Wanted: the piece that holds the fixed end of a ball screw between a cylinder's barrel and its belt case. Six a year.

Origin on the screw's axis, at the belt case's face; z runs toward the barrel. The bearings are a matched angular contact pair, 12 x 32 x 20 mm. They must stand 2 mm out toward the belt case, whose recess they centre. A 0.5 mm shim ring goes behind the outer rings, so that the belt case clamps them. The 16 mm screw passes on into the barrel, which is 64 mm square with a 46 mm bore and must be centred on the bearings. Four M6 screws on a 48 mm square run from the belt case into the barrel.

At the end of the stroke a sliding nut carrier meets a rubber ring, to be glued on this piece inside the bore. Thrust is 5,000 N rated and 5,500 N peak, both ways.

The bearing seat and the barrel's location must share one axis, so I put both on one block: 6061 aluminium, milled and bored, then anodised. A casting would need the same bores machined, and six don't pay for a pattern.

The block is 64 mm square like the barrel, with 5 mm corner cuts, and 30 mm long. From the belt case's side it has a 32 mm seat, 18.5 mm deep: the 20 mm pair less the 2 mm that stands out, plus the shim. Behind it a 25 mm bore lets the screw through and leaves a 3.5 mm shoulder. Peak thrust alone puts 5,500 N / 308 mm² = 18 MPa on that shoulder, and the clamping adds to it. If the whole pull of the four M6 screws went through the bearings, about 10,000 N each at 10 N m, the shoulder would bear 45,500 N / 308 mm² = 148 MPa. 6061-T6 yields at about 275 MPa.

Toward the barrel stands a spigot 3 mm long and 45.95 mm across, 0.05 under the bore. Its face carries the rubber ring.

Four 6.6 mm holes pass the long screws, so one set of screws clamps belt case, bearings, housing and barrel.

The part in build123d (millimetres):

```python
"""Large bearing housing."""

import math
from build123d import *

EDGE = 0.5  # lead-ins and broken edges
CLEARANCE = {3: 3.4, 4: 4.5, 5: 5.5, 6: 6.6, 8: 9, 10: 11, 12: 13.5}
SPIGOT_PLAY = 0.05  # in the barrel's bore
SPIGOT = 3  # centres the barrel
BEARING_PILOT = 2  # the pair stands out of its housing and centres the belt case
BEARING_SHIM = 0.5  # behind the outer rings; picked 0.05 over the measured gap, so that the long screws clamp them
HOUSING = 30


class LARGE:
    """Sizes of the large cylinders, the outer legs of a robot arm's modules 1 and 2."""
    name = drive = unit = "Large"
    side, corner, bore = 64, 5, 46
    slide_play = 0.12
    slots, slot_faces = (-10, 10), (0, 180)
    tie, tie_at, tie_length, cap_screw, cap_screw_length = 6, 24, 85, 6, 20
    cover, case, case_wall, case_room, case_width, hood = 6, 40, 9, 38, 64, 0
    cover_screw, cover_screw_length = 4, 16
    # 5GT belt, 15 wide, on two pulleys; it works at up to 420 N of pull, which is 7,500 N of thrust
    tooth, teeth, belt_teeth, belt_width = 5, 20, 56, 15
    belt_back, belt_land, tooth_depth = 1.2, 0.6, 1.9
    pulley_flange, pulley_rim, pulley_face, hub, hub_length, set_screw_length = 36, 1.5, 17, 26, 8, 4
    pulley_top = 29.5
    # 16 x 5 ball screw on a pair of 7201 bearings
    screw, lead, journal, drive_end, drive_key = 16, 5, 12, 10, 3
    journal_collar = 0
    screw_kn, nut_grams = 13.5, 190
    bearing_type, bearing, bearing_pair, nut_room, shim_bore = "7201 B", 32, 20, 24, 22
    nut, nut_length, nut_thread, nose = 32, 36, (26, 1.5), 12
    rod, rod_bore, stud_thread, stud_thread_length = 30, 18, (20, 1.5), 20
    rod_bush, wiper = (34, 20), (40, 5)
    cap, cap_spigot = 14, 13
    # 400 W drive: 60 square, pilot 50, holes on 70, shaft 14
    # The motor would give 13,000 N; its current is limited to spare the belt and the joints. Module 1 asks 3,500 N bent in one plane.
    watts, gearing, thrust, peak = 400, 10, 5000, 5500
    motor, pilot, motor_circle, motor_screw, motor_screw_length, shaft, shaft_key = 60, 50, 70, 5, 20, 14, 5
    motor_flange, gearhead, adapter, motor_length, encoder = 12, 30, 0, 143, 22
    grams = {"gearhead": 620, "motor": 1650, "encoder": 70, "output shaft": 70}
    # universal joint
    fork_arm, fork_height, fork_throat, fork_back, fork_radius = 13, 50, 63, 16, 6.5
    stem, stem_fillet, stem_bush, stem_thread, stem_thread_length = 30, 2.5, (34, 16, 42), (16, 1.5), 26
    pin, pin_length, pin_bush, pin_head, pin_screw_length = 15, 21.5, (17, 9, 23), (24, 4), 16
    block, block_length, block_screw, block_holes = 62, 48, 8, (18, 44)
    overhang, block_holes_at = 10, 31
    # ball joint
    ball, neck, neck_length, neck_blend, collar, collar_flats, stud_length = 34, 11, 22, 1, 24, 21, 34
    housing, housing_top, socket_top, socket_thread, socket_stem, socket_key = 50, 11, 6, (42, 1), (20, 1), 10
    seat, seat_screw, seat_holes, wedge = 60, 6, 44, 2
    side_holes, side_hole_pitch, side_hole, side_hole_depth = 5, 44, 4, 5  # tapped, along the barrel's sides
    finish = {"case": "#3c3c3e anodised", "housing": "#d2d2ce anodised", "barrel": "#cbcbc6 anodised", "cap": "#222224 anodised", "gearhead": "#222224 paint", "motor": "#c4c4c0 paint"}


def sin(degrees):
    return math.sin(math.radians(degrees))


def cos(degrees):
    return math.cos(math.radians(degrees))


def polar(radius, angle, across=0):
    return radius * cos(angle) - across * sin(angle), radius * sin(angle) + across * cos(angle)


def grid(dx, dy, x=0):
    return [(x + i * dx / 2, j * dy / 2) for i, j in ((1, 1), (-1, 1), (-1, -1), (1, -1))]


def tie_holes(s):
    return grid(2 * s.tie_at, 2 * s.tie_at)


def octagon(across, cut):
    h = across / 2
    return [polar(h, a, way * (h - cut)) for a in (0, 90, 180, 270) for way in (-1, 1)]


ON_FACE = (Align.CENTER, Align.CENTER, Align.MIN)
IN_FACE = (Align.CENTER, Align.CENTER, Align.MAX)


def spots(points, z, up=True):
    """Places for holes in the face at z that looks up or down."""
    return Locations(*[Location(Plane((x, y, z), (1, 0, 0), (0, 0, 1 if up else -1))) for x, y in points])


def lead_in(d):
    """A chamfer on the mouth of a bore at the current locations."""
    Cone(d / 2 - EDGE, d / 2 + EDGE, 2 * EDGE, align=IN_FACE, mode=Mode.SUBTRACT)


def square(s):
    """The outline of a cylinder's body."""
    return octagon(s.side, s.corner)


def bearing_shoulder(s):
    return s.nut_room + 1


def bearing_seat_depth(s):
    return s.bearing_pair - BEARING_PILOT + BEARING_SHIM


s = LARGE

with BuildPart() as part:
    with BuildSketch():
        Polygon(*square(s), align=None)
        with Locations(*tie_holes(s)):
            Circle(CLEARANCE[s.tie] / 2, mode=Mode.SUBTRACT)
    extrude(amount=HOUSING)
    with spots([(0, 0)], HOUSING):
        Cylinder((s.bore - SPIGOT_PLAY) / 2, SPIGOT, align=ON_FACE)
    chamfer(part.faces().sort_by(Axis.Z)[-1].edges(), EDGE)
    with spots([(0, 0)], 0, up=False):
        CounterBoreHole(bearing_shoulder(s) / 2, s.bearing / 2, bearing_seat_depth(s))
        lead_in(s.bearing)

result = part.part
```
